Design the link between shoulder and elbow of a six-axis robot, 300 a year, in spray mist. Origin: shoulder axis (y) at the robot's centre plane; z runs to the elbow axis at 705, x forward.

- Reducer faces at y −50. Shoulder: spigot 168, M10 screws, 12 on 144 from 15° and 6 on 80 from 30°. Elbow: spigot 98, 12 M8 on 78 from 15°. Dowels 10 and 6 at +x on the outer circles. Their cases reach y −44.
- Stop posts along y, ending at y −23: 20 × 80 at x 71, z 134; 16 × 70 at x 42, z 611.
- Each reducer has an M10 grease plug on its axis, reached through the arm. For setting zero, with the arm upright and the forearm level, 8 mm gauge holes in the arm meet those of the shoulder housing at x −73, z 126 and of the elbow at x 0, z 609.
- Folded, the elbow's barrel (radius 79, on y 0) starts at x −73, z 566 and rises rearward at 37°.
- A 21 mm conduit runs inside from hub to hub. A 90 × 412 panel sits outside at z 376.
- Outside: tie bar at z 131, hose clamps at z 152 and 606. Inside face: conduit clamp at z 360.

Peak torque: 2,690 N m at the shoulder, 1,100 at the elbow.

The arm must be stiff, hollow and open enough for a driver to reach the reducer screws. A cored sand casting in ductile iron gives that in one piece.

It is a box section with 8 mm walls, 103 mm deep between the hubs and at least 120 mm wide at the waist. There, 2,690 N m over a section modulus of about 111,000 mm³ gives some 24 MPa, so stiffness and casting set the wall, not strength.

Both hubs open outward. Their floors are 20 and 18 mm thick under the screw heads, and the conduit passes through the same openings. Two windows in the outer wall support the core, and the panel covers them.

A hollow in the back clears the folded barrel by 3 mm. The stop posts sit in bosses at the foot of 14 and 10 mm wells, which give them length to bend. Set screws from the flank hold them. The casting is milled from both sides.

The model, in build123d:

```python
"""Upper arm."""

import math
from functools import cache
from typing import NamedTuple
from build123d import *

X, Y, Z = Vector(1, 0, 0), Vector(0, 1, 0), Vector(0, 0, 1)
ARM_LENGTH = 705
ELBOW_RISE = 155
STOCK, LEAD_IN = 3, 0.5
G_QUARTER = 13.16  # pipe thread G1/4
PITCH = {3: 0.5, 4: 0.7, 5: 0.8, 6: 1, 8: 1.25, 10: 1.5, 12: 1.75, G_QUARTER: 1.337, 14: 1.5, 16: 2}
TAP_DRILL = {3: 2.5, 4: 3.3, 5: 4.2, 6: 5, 8: 6.8, 10: 8.5, 12: 10.2, G_QUARTER: 11.8, 14: 12.5, 16: 14}
CLEAR = {3: 3.4, 4: 4.5, 5: 5.5, 6: 6.6, 8: 9, 10: 11, 12: 13.5, 16: 17.5}
DRILL_POINT = math.tan(math.radians(20))
LARGE_DOWEL = (10, 24)
ELBOW_DOWEL = (6, 16)


class Cycloidal(NamedTuple):
    """Two-stage cycloidal reducer: output face on z = 0, input side toward +z."""
    ratio: float
    rated: int
    grams: tuple  # case, carrier, disc, crankshaft, input gear, main bearing, oil seal
    output: float
    body: float
    flange: float
    flange_z: tuple
    front: float
    length: float
    case_screws: tuple  # circle, count, thread, first angle
    carrier_screws: list
    pin_circle: float
    pin: float
    throw: float
    crank_r: float
    crank: float
    sun: float
    dowel: tuple
    case_dowel: float = 180  # its angle; the carrier's stands at 0
    bore: float = 0


J2_RV = Cycloidal(151, 1078, (5200, 6500, 1800, 500, 240, 300, 36), 168, 206, 256, (18, 30), 6, 75, (234, 16, 10, 11.25), [(144, 12, 10, 15), (80, 6, 10, 30)], 184, 6, 1.2, 50, 18, 21, LARGE_DOWEL)
J3_RV = Cycloidal(121, 450, (1800, 2100, 470, 150, 230, 160, 18), 98, 126, 160, (20, 30), 6, 68, (146, 16, 6, 11.25), [(78, 12, 8, 15)], 112, 4, 0.8, 30, 10, 15, ELBOW_DOWEL)


class Stop(NamedTuple):
    """A ductile post with a polyurethane buffer, seated at the foot of a well, so that it has a length to bend over."""
    r: float  # from the axis
    d: float
    length: float
    free: float  # what stands out of the seat
    well: float  # depth


J2_STOP = Stop(152, 20, 80, 37, 14)
J3_STOP = Stop(103, 16, 70, 33, 10)
POST_GROOVE, KEEPER = (7, 6, 1), (5, 8)  # from the foot, width and depth; the set screw whose tip lies in it
J2_POST_ANGLE = 28
J2_GAUGE = (-73, 126)
HUB_R, HEAD_R, ARM_PARTING, ARM_WALL = 108, 63, -84, 8
HUB_OUT, ARM_OUT, ARM_IN, CARRIER_Y = -130, -149, -46, -50
HUB_FLOOR, HEAD_FLOOR, FLOOR_STOCK, ARM_PORT_D, ARM_PORT_Y = -70, -68, 2, 48, -106
PANEL_AT, PANEL_W, PANEL_L, PANEL_SINK = 376, 90, 412, 1.5
ARM_WINDOWS = (271, 445)
CLIP_AT = 360
TIE_BAR_AT, TIE_BAR, TIE_SCREWS = 131, (54, 14), 38
J3_POST_ANGLE, J3_RANGE, J3_GAUGE = 156, (-140, 80), (0, -96)
KEEPER_FLANKS = {"J2": 94, "J3": 65}  # where the set screws of the stop posts enter the arm's flank
BARREL_R = 79
BARREL_BACK = -20
CAP_FLANGE = 5


def across(axis):
    """The two directions that lie square to a main axis."""
    return (Y, Z) if abs(axis.X) > 0.5 else (X, Z) if abs(axis.Y) > 0.5 else (X, Y)


def facing(point, axis):
    return Plane(Vector(point), x_dir=across(axis)[0], z_dir=axis)


def along(point, axis):
    return facing(point, axis).location


def spots(centre, axis, pairs):
    u, v = across(axis)
    return [Vector(centre) + u * a + v * b for a, b in pairs]


def polar(r, angle):
    return r * math.cos(math.radians(angle)), r * math.sin(math.radians(angle))


def ring(centre, axis, pcd, count, first=0):
    return spots(centre, axis, [polar(pcd / 2, first + k * 360 / count) for k in range(count)])


def corners(centre, axis, w, h):
    return spots(centre, axis, [(a * w / 2, b * h / 2) for a, b in ((1, 1), (-1, 1), (-1, -1), (1, -1))])


def tangents(circles, inset=0):
    """The straight runs of a band that lies counter-clockwise round circles (u, v, r); a negative r is a hollow curve."""
    runs = []
    for (u0, v0, r0), (u1, v1, r1) in zip(circles, circles[1:] + circles[:1]):
        a = math.atan2(v1 - v0, u1 - u0) - math.acos((r0 - r1) / math.hypot(u1 - u0, v1 - v0))
        runs.append([(u + (r - inset) * math.cos(a), v + (r - inset) * math.sin(a)) for u, v, r in ((u0, v0, r0), (u1, v1, r1))])
    return runs


def band(plane, circles, inset=0):
    """The face inside that band."""
    runs = tangents(circles, inset)
    with BuildSketch(plane) as sketch:
        with BuildLine():
            for (start, end), (after, _) in zip(runs, runs[1:] + runs[:1]):
                Line(start, end)
                if math.dist(end, after) > 1e-6:
                    TangentArc(end, after, tangent=Vector(end) - Vector(start))
        make_face()
    return sketch.sketch


def side(y):
    """The plane at y that has x to the right and z up."""
    return Plane.XZ.offset(-y)


def drafted(plane, circles, *levels):
    """A body through (height, inset) copies of a band."""
    with BuildPart() as body:
        loft([band(plane.offset(height), circles, inset) for height, inset in levels], ruled=True)
    return body.part


def prism(plane, points, amount):
    """A polygon of (u, v) or (u, v, corner radius), drawn out along the plane's normal."""
    with BuildPart() as body:
        extrude(profile(plane, points), amount, dir=plane.z_dir)
    return body.part


def profile(plane, points):
    with BuildSketch(plane) as sketch:
        Polygon(*[p[:2] for p in points], align=None)
        for u, v, r in (p for p in points if len(p) == 3):
            fillet(sketch.vertices().sort_by_distance((u, v, 0))[0], r)
    return sketch.sketch


def revolved(points, place=Location()):
    """A body of revolution about z from (r, z) or (r, z, corner radius)."""
    with BuildPart() as body:
        revolve(profile(Plane.XZ, points), Axis.Z)
    return place * body.part


def rod(d, z0, z1, bore=0, place=Location()):
    return revolved([(bore / 2, z0), (d / 2, z0), (d / 2, z1), (bore / 2, z1)], place)


class Cut(NamedTuple):
    """A machined feature. "at" lies on its mouth, or on the finished face of a "face" or "flat"; "out" points to the tool."""
    what: str
    kind: str  # face, flat, bore, pocket, drill, tap, ream
    at: list
    out: Vector
    size: object  # a diameter, or width, height and corner radius
    depth: float
    cored: float = 0  # diameter that is free before the cut
    island: float = 0  # diameter that is left standing
    fit: bool = False
    through: bool = False
    over: float = 0  # stock above the mouth
    flat: bool = False  # drilled with a flat bottom
    fine: float = 0  # the pitch of a thread that isn't coarse


def pitch_of(cut):
    return cut.fine or PITCH[cut.size]


def drill_size(cut):
    return round({"tap": cut.size - cut.fine if cut.fine else TAP_DRILL.get(cut.size), "ream": round(cut.size) - (0.2 if cut.size < 13 else 0.5)}.get(cut.kind, cut.size), 2)


def pilot_depth(cut):
    return cut.depth + (0 if cut.through else 3 * pitch_of(cut) if cut.kind == "tap" else 1 if cut.kind == "ream" else 0)


def machine(cuts):
    """Takes the features out of the part that is being built."""
    for cut in cuts.values():
        low, high = (0, cut.depth) if cut.kind in ("face", "flat") else (-cut.depth, cut.over)
        if cut.kind in ("flat", "pocket"):
            w, h, r = cut.size
            tool = prism(Plane.XY.offset(low), [(p.X, p.Y, r)[:3 if r else 2] for p in corners((0, 0, 0), Z, w, h)], high - low)
        else:
            r, inner = cut.size / 2, cut.island / 2
            wall = [(r, -LEAD_IN), (r + LEAD_IN + high, high)] if cut.fit else [(r, high)]
            floor = [(inner, low), (r, low)]
            if cut.kind in ("drill", "tap", "ream") and not (cut.through or cut.flat):
                tip, end = drill_size(cut) / 2, -pilot_depth(cut)
                floor = [(0, end - tip * DRILL_POINT), (tip, end)] + [(tip, low), (r, low)] * (cut.kind != "drill")
            tool = revolved(floor + wall + [(inner, high)])
        add([along(point, cut.out) * tool for point in cut.at], mode=Mode.SUBTRACT)


def tapped(what, at, out, size, depth, through=False, over=0):
    return Cut(what, "tap", at, out, size, depth, through=through, over=over)


def clearance(what, at, out, screw, depth, over=0):
    return Cut(what, "drill", at, out, CLEAR[screw], depth, through=True, over=over)


def reamed(what, at, out, d, depth, through=False, over=0):
    return Cut(what, "ream", at, out, d, depth, through=through, over=over)


def dowel_hole(what, centre, out, screws, angle, dowel, depth=None, through=False, under=0):
    """On the circle of a joint's screws; unless a depth is given, it takes half of the dowel."""
    return reamed(f"dowel of {what}", ring(centre, out, screws[0], 1, angle), out, dowel[0] - under, depth or dowel[1] / 2, through)


def gauge_hole(joint, at, out, d, depth, through=False):
    """A gauge pin passes through it into its fellow when the arm stands upright with the forearm level: that sets the axis's zero."""
    return reamed(f"gauge hole of {joint}", [at], out, d, depth, through)


def post_seat(joint, at, out, stop):
    return reamed(f"seat of the {joint} stop post", [Vector(at) - out * stop.well], out, stop.d, stop.length - stop.free)


def circle_of(centre, axis, screws):
    pcd, count, _, first = screws
    return ring(centre, axis, pcd, count, first)


HEAD = Vector(0, 0, ARM_LENGTH)
ARM_LEVELS = [(-40, 1.2, 2000, 66.8, 480), (ARM_PARTING, 0, 2000, 68, 480), (-160, 3, 900, 60.5, 480)]  # y, inset of the ends, radius and half width of the waist, its place
PANEL_Y = ARM_OUT + PANEL_SINK
PANEL_HOLES = corners((0, PANEL_Y, PANEL_AT), Y, PANEL_W - 18, PANEL_L - 20)
J2_POST = Vector(0, ARM_IN, J2_STOP.r).rotate(Axis.Y, J2_POST_ANGLE)
J3_POST = HEAD + Vector(0, ARM_IN, J3_STOP.r).rotate(Axis.Y, J3_POST_ANGLE)
POSTS = {"J2": (J2_POST, J2_STOP), "J3": (J3_POST, J3_STOP)}
ARM_CUTS = {
    "J2 seat": Cut("seat of the J2 carrier", "bore", [(0, ARM_IN, 0)], Y, J2_RV.output, ARM_IN - CARRIER_Y, fit=True, over=1),
    "J3 seat": Cut("seat of the J3 carrier", "bore", [HEAD + Y * ARM_IN], Y, J3_RV.output, ARM_IN - CARRIER_Y, fit=True, over=1),
    "J2 floor": Cut("face under the J2 screws", "bore", [(0, HUB_FLOOR - STOCK, 0)], -Y, 168, STOCK),
    "J3 floor": Cut("face under the J3 screws", "bore", [HEAD + Y * (HEAD_FLOOR - STOCK)], -Y, 95, STOCK),
    "J2 screws": clearance("J2 carrier screws", [p for s in J2_RV.carrier_screws for p in circle_of((0, CARRIER_Y, 0), Y, s)], Y, 10, CARRIER_Y - HUB_FLOOR),
    "J3 screws": clearance("J3 carrier screws", circle_of(HEAD + Y * CARRIER_Y, Y, J3_RV.carrier_screws[0]), Y, 8, CARRIER_Y - HEAD_FLOOR),
    "J2 dowel": dowel_hole("the J2 carrier", Y * CARRIER_Y, Y, J2_RV.carrier_screws[0], 0, J2_RV.dowel),
    "J3 dowel": dowel_hole("the J3 carrier", HEAD + Y * CARRIER_Y, Y, J3_RV.carrier_screws[0], 0, J3_RV.dowel),
    "outlets": Cut("ways to the grease outlets", "drill", [Y * CARRIER_Y, HEAD + Y * CARRIER_Y], Y, 14, CARRIER_Y - HUB_FLOOR + STOCK, through=True),
    **{f"{joint} well": Cut(f"well of the {joint} stop post", "bore", [at], Y, stop.d + 8, stop.well, over=0.5) for joint, (at, stop) in POSTS.items()},
    **{f"{joint} post": post_seat(joint, at, Y, stop) for joint, (at, stop) in POSTS.items()},
    "J2 gauge": gauge_hole("J2", spots(Y * ARM_IN, Y, [J2_GAUGE])[0], Y, 8, 12),
    "J3 gauge": gauge_hole("J3", spots(HEAD + Y * ARM_IN, Y, [J3_GAUGE])[0], Y, 8, ARM_WALL, True),
    "tie seat": Cut("seat of the tie bar", "pocket", [(0, ARM_OUT, TIE_BAR_AT)], -Y, (TIE_BAR[0] + 4, TIE_BAR[1] + 6, 5), 1, over=1),
    "tie": tapped("tie bar screws", [(s * TIE_SCREWS / 2, ARM_OUT + 1, TIE_BAR_AT) for s in (-1, 1)], -Y, 5, 9),
    "ties": tapped("holes for cable ties", spots((0, ARM_OUT, 0), Y, [(-40, 620), (40, 620)]), -Y, 6, ARM_WALL, True, 1),
    "panel": Cut("seat of the name panel", "pocket", [(0, ARM_OUT, PANEL_AT)], -Y, (PANEL_W + 2, PANEL_L + 2, 10), PANEL_SINK, over=1),
    "panel screws": tapped("panel screws", PANEL_HOLES, -Y, 5, ARM_WALL - PANEL_SINK, True),
    "clamps": tapped("holes for hose clamps", spots((0, ARM_OUT, 0), Y, [(-12, 152), (12, 152), (-20, 606), (20, 606)]), -Y, 8, ARM_WALL, True, 1),
}
CLIP_HOLES = {
    "clip": tapped("hole for the conduit clamp", [(0, ARM_IN, CLIP_AT)], Y, 8, ARM_WALL, True),
    "tooling": tapped("tooling holes", [(0, ARM_IN, z + way * 25) for z in ARM_WINDOWS for way in (-1, 1)], Y, 8, ARM_WALL, True),
}


def groove_middle(stop):
    """How far the groove of a post lies under the mouth of its seat."""
    return stop.length - stop.free - POST_GROOVE[0] - POST_GROOVE[1] / 2


KEEPER_HOLES = {joint: tapped(f"set screw of the {joint} stop post", [(KEEPER_FLANKS[joint], at.Y - stop.well - groove_middle(stop), at.Z)], X, KEEPER[0], KEEPER_FLANKS[joint] - at.X - stop.d / 2 + 1, True, 1)
                for joint, (at, stop) in POSTS.items()}


def arm_flanks(wall):
    with BuildPart() as body:
        loft([band(side(y), [(0, 0, HUB_R - inset), (r + w, z, -r), (0, ARM_LENGTH, HEAD_R - inset), (-r - w, z, -r)], wall) for y, inset, r, w, z in ARM_LEVELS], ruled=True)
    return body.part


def barrel_relief(wall):
    """The hollow in the arm's back that takes the J4 barrel at the end of its swing."""
    r, end = BARREL_R + 3 + wall, BARREL_BACK - CAP_FLANGE - 6 - wall
    return revolved([(0, end - 2), (r, end, 6), (r, 60), (0, 60)], Pos(HEAD) * Rot(0, J3_RANGE[0] - 3, 0) * along(Z * ELBOW_RISE, X))


@cache
def arm_skin():
    with BuildPart() as skin:
        add(arm_flanks(0))
        cranked = [(HUB_OUT, -130), (HUB_OUT, 30, 200), (ARM_OUT, 122, 100), (ARM_OUT, 630, 60), (HUB_OUT, 686, 60), (HUB_OUT, 800), (ARM_IN, 800), (ARM_IN, -130)]
        add(prism(Plane.YZ.offset(-150), cranked, 300), mode=Mode.INTERSECT)
        add(revolved([(0, HUB_OUT + 4), (HEAD_R - 4, HUB_OUT + 4), (HEAD_R + 9, ARM_PARTING), (HEAD_R + 8, ARM_IN - 1), (0, ARM_IN - 1)], along(HEAD, Y)))
        add(barrel_relief(0), mode=Mode.SUBTRACT)
    return skin.part


@cache
def arm_room():
    mouth = -ARM_OUT + 18
    with BuildPart() as room:
        add(arm_flanks(ARM_WALL))
        inner = [(ARM_OUT + ARM_WALL, 134, 8), (ARM_OUT + ARM_WALL, 628, 8), (ARM_IN - ARM_WALL, 628, 8), (ARM_IN - ARM_WALL, 134, 8)]
        add(prism(Plane.YZ.offset(-150), inner, 300), mode=Mode.INTERSECT)
        add(barrel_relief(ARM_WALL), mode=Mode.SUBTRACT)
        for at, stop in POSTS.values():  # bosses of the stop posts
            extrude(band(side(ARM_IN), [(at.X + more, at.Z, stop.d / 2 + 10) for more in (0, 20)]), stop.well + stop.length - stop.free + 12, dir=-Y, mode=Mode.SUBTRACT)
        add(drafted(side(0), [(0, 0, HUB_R - 10), (28, 106, 16), (-28, 106, 16)], (FLOOR_STOCK - HUB_FLOOR, 6), (-HUB_FLOOR + 7, 1), (mouth, 0)))
        add(revolved([(0, FLOOR_STOCK - HEAD_FLOOR), (HEAD_R - 11, FLOOR_STOCK - HEAD_FLOOR, 3), (HEAD_R - 9, mouth), (0, mouth)], along(HEAD, -Y)))
        add([rod(ARM_PORT_D, z, z + 70, place=Pos(0, ARM_PORT_Y, 0)) for z in (90, 605)])
        for z in ARM_WINDOWS:
            extrude(band(side(ARM_OUT + 15), [(0, z - 35, 24), (0, z + 35, 24)]), 33, dir=-Y)
    return room.part


with BuildPart() as arm:
    add(arm_skin())
    add(arm_room(), mode=Mode.SUBTRACT)
    machine(ARM_CUTS | CLIP_HOLES | KEEPER_HOLES)

result = arm.part
```
